Design the right arm of a small toy robot, which a child tilts by hand from 8 degrees below level to 5 above; 200,000 are needed a year. Measured from the pivot, sideways from the robot's middle plane, it passes a 6.72 mm bore in the body's seam between 26.25 and 28.07 mm, which then widens to 7.9 mm; the two body shells close round it from front and back. Inside, stop ribs wait 6.8 mm ahead and 3.6 below the pivot, and 6.95 ahead and 3.2 above, from 23.1 mm outward, and a 3 mm slippery rubber pad centred at 24.6 mm has its free face 7.25 mm ahead and gives 4 N when squeezed by 0.4. A tyre of 27 mm radius turns 32 mm below the pivot, between 35 and 43 mm out. The forearm points forward, at most 30 mm, and takes an outward pull of 50 N at the hand, 21.4 mm ahead.

The arm has to turn, stay as set and not come out. I mould it in ABS as one piece, since the seam lets a headed journal be laid in from the side.

The journal is 6.6 mm, which leaves 0.12 of play. Behind the wall a 9 mm flange, 2 mm thick, holds the arm in. A lug reaches forward from it to meet both stops. Its end is an arc of 7.65 mm radius about the pivot, so the pad stays squeezed by 0.4 mm at every angle.

The pull at the hand tips the arm about the shoulder's rear edge, 3.8 mm behind the pivot. The lug then bears about 50 × 25.2/11 = 115 N. A rib 3.6 mm high carries it across the flange. I estimate that this just suffices, and it must be tested.

Outside, the elbow swells from 7.6 to 8.6 mm, with a raised ring on the forearm. Pockets from below core the thick sections against sink marks.

CAD program (build123d, mm):

```python
"""Right arm."""

import math
from build123d import *

DRAFT = 0.7  # degrees
SLOPE = math.tan(math.radians(DRAFT))
NECK_Y = 28.2
ARM_ROOT = 29.4
ARM_BEND = 6
ARM_TIP = 25.7
ARM_D = 8.6
ARM_SHOULDER = 7.6
ARM_RING = (8.7, 13.2, 9.6, 0.25)
ARM_SEAT, ARM_JOURNAL = (26.1, 28.1), 6.6  # y of the journal's ends, and its diameter
ARM_FLANGE, ARM_LUG = (9, 2), (7.2, 2.6, 3)  # diameter and thickness; reach, half height and thickness of the lug between the stops
ARM_LUG_R = math.hypot(*ARM_LUG[:2])  # the lug's end is an arc about the pivot, from corner to corner
ARM_SPINE = 3.6  # height of the rib that carries the lug across the flange
SIDES = (-1, 1)  # below and above the pivot


def polar(radius, angle, about=(0, 0)):
    return about[0] + radius * math.cos(math.radians(angle)), about[1] + radius * math.sin(math.radians(angle))


def pin_y(d, x, z, y0, y1):
    return Solid.make_cylinder(d / 2, abs(y1 - y0), Plane((x, min(y0, y1), z), x_dir=(0, 0, 1), z_dir=(0, 1, 0)))


def rib(xs, ys, zs, way="x", slope=SLOPE):
    """A block that has its sizes at the first value along way and grows by the draft toward the second."""
    spans, k = [xs, ys, zs], "xyz".index(way)

    def end(at, grow):
        (a0, a1), (b0, b1) = [(min(s) - grow, max(s) + grow) for i, s in enumerate(spans) if i != k]
        return Wire.make_polygon([(*p[:k], at, *p[k:]) for p in ((a0, b0), (a1, b0), (a1, b1), (a0, b1))])
    return Solid.make_loft([end(spans[k][0], 0), end(spans[k][1], slope * abs(spans[k][1] - spans[k][0]))], ruled=True)


def drafted(outline, plane, start, end, grow=0.0, slope=SLOPE):
    """A sketch pushed along the plane's normal from start to end, with draft: outline(g) is the sketch grown by g, and it narrows toward end."""
    return Solid.make_loft([plane.offset(at) * outline(g).faces()[0].outer_wire()
                            for at, g in ((start, grow), (end, grow - slope * abs(end - start)))], ruled=True)


def oblong(length, width, at=(0, 0)):
    with BuildSketch() as outline:
        with Locations(at):
            SlotOverall(length, width)
    return outline.sketch


def rounded(length, width, radius, at=(0, 0)):
    with BuildSketch() as outline:
        with Locations(at):
            RectangleRounded(length, width, radius)
    return outline.sketch


def make_left_arm():
    """Its origin lies on the pivot, in the robot's middle plane."""
    y, (start, end, wide, step), r = ARM_ROOT + ARM_BEND, ARM_RING, ARM_D / 2
    (inside, outside), (flange, thick), (reach, half, lug) = ARM_SEAT, ARM_FLANGE, ARM_LUG

    def hoop(angle):
        """It swells from the shoulder to the forearm."""
        across = Plane((*polar(ARM_BEND, 180 - angle, (ARM_BEND, ARM_ROOT)), 0), x_dir=(*polar(1, 180 - angle), 0), z_dir=(*polar(1, 90 - angle), 0))
        return Wire.make_circle(r - (r - ARM_SHOULDER / 2) * math.cos(math.radians(angle)), across)

    with BuildPart() as arm:
        add(Solid.make_loft([hoop(a) for a in (0, 22.5, 45, 67.5, 90)]))  # the elbow
        with BuildSketch():
            with BuildLine():
                Polyline((ARM_TIP, y), (ARM_BEND, y), (ARM_BEND, y + r), (start, y + r), (start + step, y + r + step))
                ThreePointArc((start + step, y + r + step), ((start + end) / 2, y + wide / 2), (end - step, y + r + step))
                Polyline((end - step, y + r + step), (end, y + r), (ARM_TIP - r, y + r))
                RadiusArc((ARM_TIP - r, y + r), (ARM_TIP, y), r)
            make_face()
        revolve(axis=Axis((0, y, 0), (1, 0, 0)))
        add(Solid.extrude(Face(hoop(0)), (0, outside - ARM_ROOT, 0)))  # the shoulder
        add(pin_y(ARM_JOURNAL, 0, 0, inside - 0.5, outside))
        for way in SIDES:  # flange and lug, which also bears an outward pull
            add([rib((-flange, flange), (inside - thick, inside - SLOPE * flange / 2), (way * flange / 2, 0), "z") & pin_y(flange, 0, 0, 0, outside),
                 rib((ARM_JOURNAL / 2 - 0.5, reach + 1), (inside - lug, inside - SLOPE * half), (way * half, 0), "z") & pin_y(2 * ARM_LUG_R, 0, 0, 0, outside),
                 rib((-ARM_JOURNAL / 2, ARM_JOURNAL / 2), (inside - lug + 0.1, inside - 1), (way * ARM_SPINE / 2, 0), "z")])
        add(drafted(lambda g: rounded(1.6 + 2 * g, 4 + 2 * g, 0.6 + g, (0, NECK_Y + 0.4)), Plane.XY, -6, 1.2), mode=Mode.SUBTRACT)
        elbow = Wire([Edge.make_three_point_arc(*(polar(ARM_BEND, a, (ARM_BEND, ARM_ROOT)) for a in (170, 130, 90))),
                      Edge.make_line((ARM_BEND, y), (12.2, y))])
        add(drafted(lambda g: Face(elbow.offset_2d(1.3 + g)), Plane.XY, -6, 1.6), mode=Mode.SUBTRACT)  # cored from below
        add(drafted(lambda g: oblong(8 + 2 * g, 3.2 + 2 * g, (19, y)), Plane.XY, -6, 2.2), mode=Mode.SUBTRACT)
    return arm.part


with BuildPart() as arm:
    add(make_left_arm().mirror(Plane.XZ))

result = arm.part
```
